Low cross member for a hand-carried rack; it holds two side walls parallel near the base. Sizes are from the centre of its end face.
- Distance between the walls: 362 mm, which sets the spacing of the frames' slots and must match the top cross member.
- At each wall: two M4 screws, 6 mm to front and rear of centre, reaching 8.5 mm in, and one 3 mm dowel at the centre that sets the wall's position.
- Room: the base lies 19 mm below, the lowest frame 13 mm above, and the back of the rack 14 mm behind.
- Load: up to 30 N of pull when frames push the walls apart, plus handling knocks that try to twist the rack.
- Rinsed with deionised water, 15 to 60 °C.
- 1,200 a year.

A 30 N pull is only 0.2 MPa on a 20 × 8 mm section, so the threads set the size, not the load. With M4 holes 12 mm apart, 20 mm of width leaves 2 mm outside each thread, and 8 mm of height leaves 2 mm above and below.

That is a standard flat bar in 6061-T6. It is sawn, then both ends are milled to 362 mm, because this length sets the slot span. Nothing else needs machining along its length.

Each end has two threads 11 mm deep, ample for 8.5 mm of screw, and between them a dowel seat reamed to 2.98 mm for a press fit. Two screws stop the wall from turning about one fixing. Anodising deals with the rinse water.

The part in OpenSCAD (millimetres):

```openscad
// Bottom bar. Origin in its middle, 181 mm in from the centre of each end face; x runs front to rear, z up.

$fn = 96;

WIDTH = 386;
PLATE_T = 12;
SPAN = WIDTH - 2 * PLATE_T;
BODY_M = 4;
BODY_PITCH = 0.7;
BODY_THREAD = 11;
BODY_DRILL = 14;
PRESS = 0.02;
REAM_STOCK = 0.2;  // a reamed seat is drilled this much smaller
REAM_ROOM = 0.5;   // and this much deeper
BAR_SCREW_PITCH = 12;
BAR_W = 20;
BAR_T = 8;
DOWEL_D = 3;
DOWEL_IN = 6;
eps = 0.01;

// A blind hole down from z = 0, drilled to depth and opened to the bore over bore_depth.
module stepped_hole(drill, bore, bore_depth, depth) {
    translate([0, 0, -depth])
        cylinder(d = drill, h = depth);
    translate([0, 0, -bore_depth])
        cylinder(d = bore, h = bore_depth + eps);
}

// A blind hole for a pin of diameter d, drilled and then reamed to the bore.
module pin_seat(d, bore, depth) {
    stepped_hole(d - REAM_STOCK, bore, depth, depth + REAM_ROOM);
}

// Two tapped holes and a dowel's seat in each end of a cross member.
module end_holes(pitch, dowel_x, z) {
    on_sides([[-pitch / 2, z], [pitch / 2, z]], SPAN / 2)
        stepped_hole(BODY_M - BODY_PITCH, BODY_M, BODY_THREAD, BODY_DRILL);
    on_sides([[dowel_x, z]], SPAN / 2)
        pin_seat(DOWEL_D, DOWEL_D - PRESS, DOWEL_IN);
}

// Each x, z on the near and then the far side, with the piece's z pointing outward.
module on_sides(places, y) {
    for (s = [-1, 1], p = places)
        translate([p[0], s * y, p[1]])
            rotate([-90 * s, 0, 0])
                children();
}

difference() {
    cube([BAR_W, SPAN, BAR_T], center = true);
    end_holes(BAR_SCREW_PITCH, 0, 0);
}
```
